The top of a toy car's motor base is also its building deck: 7 x 4 studs on a 16 mm grid at z 41, in a 112 x 64 mm outline down to z 9 (x toward the tail, z up from the floor under the middle). Blocks also plug on in front, at four studs at x -56, z 17, and behind, where two 9.8 mm studs enter at x 56, y ±8, z 17. It screws to a lower shell with 2.6 x 8 mm screws at z 29.8 (x -49, y ±25.3; x 32.4, y ±18), rests on that shell's cell bay at z 29.8, bears on 9.8 mm axle journals at x -24, z 21, keeps two turning stubs with 8.8 mm necks at x 40, z 21, and backs a window in each side at x 10, z 22.6. The lower shell's side walls fill its side openings, from x -31 to 47 and up to z 29. Inside, it also holds down a gearbox with its top at z 39.2, a circuit board with its top at z 33.6 and cell contacts that stand up to z 30.7 at y ±26.4 (but two solder tags, at x -8.1 to -5 and 35.7 to 38.8, y -26.3, need room up to z 34.6), and it stops a motor that ends at y 21 (axis at x -37.6, z 31.6). A 0.1 mm ribbon lies on the bay's roof from x -9.7 to 0.3. A child leans on it with 100 N; 100,000 are needed yearly.

With 28 studs on top and more in front, this is a moulding in ABS. The core forms the inside and the shallow side recesses; one slide forms the front studs and another the rear sockets.

Walls and deck are 1.5 mm; the side recesses leave 1.2 mm of wall at the height of the axles. A deck that thin would sag under 100 N over the cells, so a rib with two legs props it on the bay's roof, and the four screw bosses reach down to the same level. The rear wall thickens to about 3.1 mm at the sockets, which gives the studs more than a plain wall to grip.

Half-round seats of 10.1 mm sit on the axle journals. At each turning stub a fork with a 9.2 mm slot straddles the neck, and its ramped tips press the stub home as the shell comes down. Tapered blades do the same behind the windows, so neither needs a fastener.

CAD program (build123d, mm):

```python
"""Upper shell."""

from functools import cache
from math import cos, radians, tan
from build123d import *

PITCH = 16
PLATE = PITCH / 2
BRICK = PITCH
PLAY = 0.1  # each side of a block stands this far inside its grid line
WALL = 1.5
DRAFT = 0.5
SLOPE = tan(radians(DRAFT))
PIN_SLOPE = tan(radians(0.8))  # draft of bosses, tubes and core pins
EDGE = 0.7
INSIDE_R = 0.5  # between wall and top
SHUT_OFF = 3  # degrees that an edge leans where the two halves of its mould shut on each other
SHUT_SLOPE = tan(radians(SHUT_OFF))
STUD_D = 9.8
STUD_BORE = 8
STUD_H = 4
STUD_LAND = 2.8  # parallel up to here, then a lead-in
GRIP = 0.04  # a stud is this much wider than its seat; block moulds are tuned to 0.02 in trials
SEAT_H = 4.1
THICK_RIB = 1.2
TYRE_R = 21
AXLE_Z = TYRE_R
DECK = AXLE_Z + 20
BASE_Z = DECK - 2 * BRICK
BASE_STUDS = (7, 4)
BASE_X = BASE_STUDS[0] * PITCH / 2
BASE_Y = BASE_STUDS[1] * PITCH / 2
CEILING = DECK - WALL
FLOOR = BASE_Z + WALL
SIDE_STUD_Z = BASE_Z + PLATE
FRONT_X = -24
SECOND_X = FRONT_X + 4 * PITCH
STATION = 7  # half width of the lower shell's wall at a wheel station
STUB_SEAT = STUD_D + 0.3
WAIST_TOP = DECK - 12
WAIST_Y = 31.5
WINDOW_AT = (10, DECK - 18.4)
BLADES = (3.2, 16.8)  # of the upper shell, behind each window
BLADE_Y = (28, 29.1)
BLADE_TIP = (28.2, 28.7, 1.2)  # from, to, and the length of its taper
SEAM = 0.1
SPINE = (-7, 32, 5, 4)  # rib that props the deck on the cell bay: from, to, width of its legs, depth
SOCKET_PAD_X = 52.6  # the rear wall is thicker at the two sockets
CELL_PITCH = 14.6
BAY_X = 17.8
BAY_HALF = (2 * CELL_PITCH, 26.5)
BAY_WALL = 1.3
BAY_TOP = AXLE_Z + 7.5
ROOF = BAY_TOP + BAY_WALL
CUSP_X = [BAY_X + k * CELL_PITCH for k in (-1, 0, 1)]
RIBBON = (10, 0.1)  # lies behind the cells and pulls them out: width, thickness
STRIP = 0.2
CLIP_R = 0.7
CLIP_TOP = CLIP_R + STRIP
CLIP_Y = BAY_HALF[1] - (ROOF - AXLE_Z) * SLOPE
CLIP_STOPS = [(-2, -1), (BLADES[1], -1), (42.5, -1), (BLADES[0], 1), (CUSP_X[2], 1), (42.5, 1)]  # ribs that keep the cell contacts down: x, side
TOWERS = [(-49, -25.3), (-49, 25.3)]
BAY_SCREWS = [(CUSP_X[2], -18), (CUSP_X[2], 18)]
SHELL_SCREW = (2.6, 8)
SHELL_PILOT = 1.85  # at the tip of the core pin
MODULE = 0.5
PINION_TEETH, WHEEL_TEETH, OUTPUT_TEETH = 10, 36, 37
STAGE = MODULE * (PINION_TEETH + WHEEL_TEETH) / 2
CLOSER = 0.05  # the last mesh is set close, as its load opens it by 0.15: the contact ratio is then 1.19
LAST_STAGE = MODULE * (PINION_TEETH + OUTPUT_TEETH) / 2 - CLOSER
MESH_ANGLES = (144, 214, 62)  # axle to second gear, second to first, first to motor
SECOND_GEAR = Vector(LAST_STAGE, 0).rotate(Axis.Z, MESH_ANGLES[0])
FIRST_GEAR = SECOND_GEAR + Vector(STAGE, 0).rotate(Axis.Z, MESH_ANGLES[1])
MOTOR_AT = FIRST_GEAR + Vector(STAGE, 0).rotate(Axis.Z, MESH_ANGLES[2])
MOTOR_Y = -4
GEAR_LONG = 7.3
FIRST_Z = 5.5
END_PLAY = 0.2
CASE = (-29.95, 10.9, FLOOR - AXLE_Z, 18.2)  # left, right, bottom, top
CASE_R = 3.2
CASE_SPLIT = FIRST_Z + GEAR_LONG + END_PLAY
CASE_SCREWS = [(CASE[0] + CASE_R, CASE[3] - CASE_R), (CASE[1] - CASE_R, CASE[3] - CASE_R)]
LID = 1.3
SPINDLE_Y = 28.65  # face of the lower shell's wall behind each turning stub
PAD = (13, 1, 0.65)  # foam washer behind the stub: diameter, thickness free and fitted
FREE_STUB_Y = SPINDLE_Y + PAD[2]
FREE_FLANGE = (12.4, 0.92)
FREE_NECK = 8.8
FORK_Z = AXLE_Z - 6.5  # tips of its legs
FORK_SLOT = FREE_NECK + 0.4
FORK_RAMP = (0.45, 1.5)  # on the legs, which press the stub 0.35 into the foam: depth, length
MOTOR_BODY = 25
BOARD_Z = 32.4
BOARD_T = 1.2
BOARD_TOP = BOARD_Z + BOARD_T
BOARD_PADS = [(-21, 10), (-21, 22)]  # from the deck, either side of the switch
UP = (Align.CENTER, Align.CENTER, Align.MIN)
DOWN = (Align.CENTER, Align.CENTER, Align.MAX)


def grid(nx, ny, x=0, y=0):
    """The middles of nx by ny grid cells about (x, y)."""
    return [(x + (i - (nx - 1) / 2) * PITCH, y + (j - (ny - 1) / 2) * PITCH) for i in range(nx) for j in range(ny)]


def plan(nx, ny, inset=0, at=(0, 0, 0)):
    """Outline of a block, with corners round about the corner studs."""
    radius = PITCH / 2 - PLAY - inset
    long, wide = (nx - 1) * PITCH + 2 * radius, (ny - 1) * PITCH + 2 * radius
    with BuildSketch(Plane(at)) as outline:
        if nx == ny == 1:
            Circle(radius)
        elif min(nx, ny) == 1:
            SlotOverall(max(long, wide), 2 * radius, rotation=90 * (nx == 1))
        else:
            RectangleRounded(long, wide, radius)
    return outline.sketch


def figure(points, plane=Plane.XY):
    with BuildSketch(plane) as outline:
        with BuildLine():
            Polyline(*points, close=True)
        make_face()
    return outline.sketch


def panel(x0, x1, y0, y1, z, radius=0):
    with BuildSketch(Plane.XY.offset(z)) as outline:
        with Locations(((x0 + x1) / 2, (y0 + y1) / 2)):
            if radius:
                RectangleRounded(abs(x1 - x0), abs(y1 - y0), radius)
            else:
                Rectangle(abs(x1 - x0), abs(y1 - y0))
    return outline.sketch


def post(radius, height):
    """A drafted round boss or core pin on z = 0, with that radius at its tip; it hangs down if height is negative."""
    return Solid.make_cone(radius + abs(height) * PIN_SLOPE, radius, abs(height), Plane((0, 0, 0), z_dir=(0, 0, height)))


@cache
def stud(root=0.25):
    with BuildPart() as part:
        with BuildSketch(Plane.XZ) as section:
            foot = [(STUD_D / 2 + root, 0), (STUD_D / 2, root)] if root else [(STUD_D / 2, 0)]
            Polygon((STUD_BORE / 2 - 0.08, 0), *foot, (STUD_D / 2, STUD_LAND), (STUD_D / 2 - 0.05, STUD_H), (STUD_BORE / 2, STUD_H), align=None)
            fillet(section.vertices().group_by(Axis.Y)[-1], 0.3)
        revolve(axis=Axis.Z)
    return part.part


@cache
def side_stud():
    """A stud with a foot that reaches into a drafted or rounded wall."""
    with BuildPart() as part:
        add(stud(0))
        Cylinder(STUD_D / 2, 2.2, align=DOWN)
    return part.part


@cache
def seat():
    """The room of one stud, with a lead-in."""
    radius = (STUD_D - GRIP) / 2
    with BuildPart() as part:
        revolve(figure([(0, 0), (radius + 0.35, 0), (radius, 0.7), (radius, SEAT_H), (0, SEAT_H)], Plane.XZ), Axis.Z)
    return part.part


def drafted(outline, height, angle=DRAFT):
    """A prism that narrows from its outline; downward if height is negative."""
    face = outline.face()
    return Solid.extrude_taper(face if face.normal_at().Z * height > 0 else -face, (0, 0, height), angle)


def side_notch(gap=0):
    """The opening in each side of the upper shell, which the lower shell's wall fills."""
    lean, low = 0.2, BASE_Z - 1
    left, right = FRONT_X - STATION + gap, SECOND_X + STATION - gap
    start, end = FRONT_X + STATION + gap, SECOND_X - STATION - gap
    step, fork, top, slot = AXLE_Z - gap / 2, FORK_Z - gap / 2, WAIST_TOP - gap / 2, FORK_SLOT / 2
    with BuildSketch(Plane.XZ) as outline:
        Polygon((left - lean, low), (right + lean / 2, low), (right, fork), (end + lean, fork), (end, top), (start, top), (start - lean / 2, step), (left, step), align=None)
        with Locations((FRONT_X, AXLE_Z)):
            Circle(STUB_SEAT / 2, mode=Mode.SUBTRACT if gap else Mode.ADD)
        if not gap:
            with Locations((SECOND_X, AXLE_Z)):
                Circle(slot)
                Polygon((-slot, 0), (-slot - lean, low - AXLE_Z), (slot + lean, low - AXLE_Z), (slot, 0), align=None)
    return outline.sketch


def waist_outline():
    """Round about both wheel stations and open below; the mould parts along it, so its ends lean."""
    radius = WAIST_TOP - AXLE_Z + 0.2
    low, top = BASE_Z - 1, AXLE_Z + radius
    wide, narrow = (radius / cos(radians(SHUT_OFF)) + (AXLE_Z - z) * SHUT_SLOPE for z in (low, top))
    with BuildSketch(Plane.XZ) as outline:
        Polygon((FRONT_X - wide, low), (SECOND_X + wide, low), (SECOND_X + narrow, top), (FRONT_X - narrow, top), align=None)
        fillet(outline.vertices().group_by(Axis.Y)[-1], radius)
    return outline.sketch


def waist(side):
    """The shallow recess in that side."""
    lean = (AXLE_Z - BASE_Z + 1) * SLOPE
    floor = [(WAIST_Y - lean, BASE_Z - 1), (BASE_Y + 1, BASE_Z - 1), (BASE_Y + 1, 2 * AXLE_Z - BASE_Z + 1), (WAIST_Y + lean, 2 * AXLE_Z - BASE_Z + 1)]
    return across(waist_outline(), 0, side * (BASE_Y + 1)) & along([(side * y, z) for y, z in floor], -BASE_X, BASE_X)


def across(outline, y0, y1):
    """A prism from y0 to y1 with an outline drawn on Plane.XZ."""
    return Solid.extrude(outline.face().moved(Pos(0, y0, 0)), (0, y1 - y0, 0))


def along(points, x0, x1):
    """A prism from x0 to x1 with an outline of points (y, z)."""
    return Solid.extrude(figure(points, Plane.YZ.offset(x0)).face(), (x1 - x0, 0, 0))


def blade(x, side):
    """Backs a window, and has a wedge for a tip, which finds its way and pushes the window home."""
    foot, (inner, outer, taper) = WINDOW_AT[1], BLADE_TIP
    grow = (CEILING - foot) * SLOPE
    points = [(BLADE_Y[0] - grow, CEILING), (BLADE_Y[0], foot), (inner, foot - taper), (outer, foot - taper), (BLADE_Y[1], foot), (BLADE_Y[1] + grow, CEILING)]
    return along([(side * y, z) for y, z in points], x - 2, x + 2) & drafted(panel(x - 1.4, x + 1.4, 0, side * BASE_Y, CEILING), foot - taper - CEILING)


with BuildPart() as room:
    extrude(plan(*BASE_STUDS, WALL, (0, 0, BASE_Z)), CEILING - BASE_Z, taper=DRAFT)
    fillet(room.edges().group_by(Axis.Z)[-1], INSIDE_R)
    add(drafted(panel(SOCKET_PAD_X - 0.1, BASE_X, -PITCH, PITCH, CEILING), FLOOR + SEAM - CEILING), mode=Mode.SUBTRACT)
    with Locations(*[(x, y, CEILING) for x, y in TOWERS + BAY_SCREWS]):
        add(post(SHELL_SCREW[0], ROOF - CEILING), mode=Mode.SUBTRACT)
    with Locations(*[(x, y, CEILING) for x, y in BOARD_PADS]):
        add(post(0.9, BOARD_TOP - CEILING), mode=Mode.SUBTRACT)
    for x, y in CASE_SCREWS:  # pads that bear on the gearbox
        inward = FRONT_X + x + (2 if x < 0 else -2)
        add(drafted(panel(inward - 1, inward + 1, MOTOR_Y - CASE_SPLIT - LID, MOTOR_Y - CASE_SPLIT + 3, CEILING), AXLE_Z + CASE[3] - CEILING), mode=Mode.SUBTRACT)
    motor_x, motor_end = FRONT_X + MOTOR_AT.X, MOTOR_Y + MOTOR_BODY + 0.4
    add(drafted(panel(motor_x - 4, motor_x + 4, motor_end, motor_end + 1.2, CEILING), -3.5), mode=Mode.SUBTRACT)  # stop behind the motor
    front, rear, leg, deep = SPINE
    for x0, x1, low in ((front, front + leg, ROOF + RIBBON[1]), (front, rear, CEILING - deep), (rear - leg, rear, ROOF)):
        add(drafted(panel(x0, x1, -0.7, 0.7, CEILING), low - CEILING), mode=Mode.SUBTRACT)
    for x, side in CLIP_STOPS:
        add(drafted(panel(x - 0.65, x + 0.65, side * (CLIP_Y - 0.5), side * BASE_Y, CEILING), ROOF + CLIP_TOP + 0.2 - CEILING), mode=Mode.SUBTRACT)
    for x, side in [(x, side) for x in BLADES for side in (-1, 1)]:
        add(blade(x, side), mode=Mode.SUBTRACT)
        add(drafted(panel(x - 0.9, x + 0.9, side * (BLADE_Y[1] - 0.5), side * BASE_Y, CEILING), WAIST_TOP + 0.4 - CEILING), mode=Mode.SUBTRACT)
    for x in (-1.5 * PITCH + 2, 2.5 * PITCH):  # deck ribs
        add(drafted(panel(x - THICK_RIB / 2, x + THICK_RIB / 2, 0 if x < 0 else -BASE_Y, BASE_Y, CEILING), -2), mode=Mode.SUBTRACT)
with BuildPart() as part:
    extrude(plan(*BASE_STUDS, at=(0, 0, BASE_Z)), DECK - BASE_Z, taper=DRAFT)
    fillet(part.edges().group_by(Axis.Z)[-1], EDGE)
    with Locations(*[Location((-BASE_X, y, SIDE_STUD_Z), (0, -90, 0)) for x, y in grid(1, 4)]):
        add(side_stud())
    add(room.part, mode=Mode.SUBTRACT)
    for side in (-1, 1):
        add(across(side_notch(), side * (BASE_Y - 2.5), side * (BASE_Y + 1)), mode=Mode.SUBTRACT)
        add(waist(side), mode=Mode.SUBTRACT)
        face, (deep, long) = FREE_STUB_Y + FREE_FLANGE[1], FORK_RAMP
        ramp = [(face, FORK_Z + long), (face, FORK_Z), (face + 0.1 + deep, FORK_Z)]
        add(along([(side * y, z) for y, z in ramp], SECOND_X - STATION - 0.5, SECOND_X + STATION - 0.2), mode=Mode.SUBTRACT)
    with Locations(*[Location((BASE_X, y, SIDE_STUD_Z), (0, -90, 0)) for x, y in grid(1, 2)]):  # sockets for the studs of the block behind
        add(seat(), mode=Mode.SUBTRACT)
    with Locations(*[(x, y, ROOF) for x, y in TOWERS + BAY_SCREWS]):
        add(post(SHELL_PILOT / 2, CEILING - ROOF - 0.5), mode=Mode.SUBTRACT)
        Cone(SHELL_PILOT / 2 + 0.5, SHELL_PILOT / 2, 0.6, align=UP, mode=Mode.SUBTRACT)
    with Locations(*[(x, y, DECK) for x, y in grid(*BASE_STUDS)]):
        add(stud())

result = part.part
```
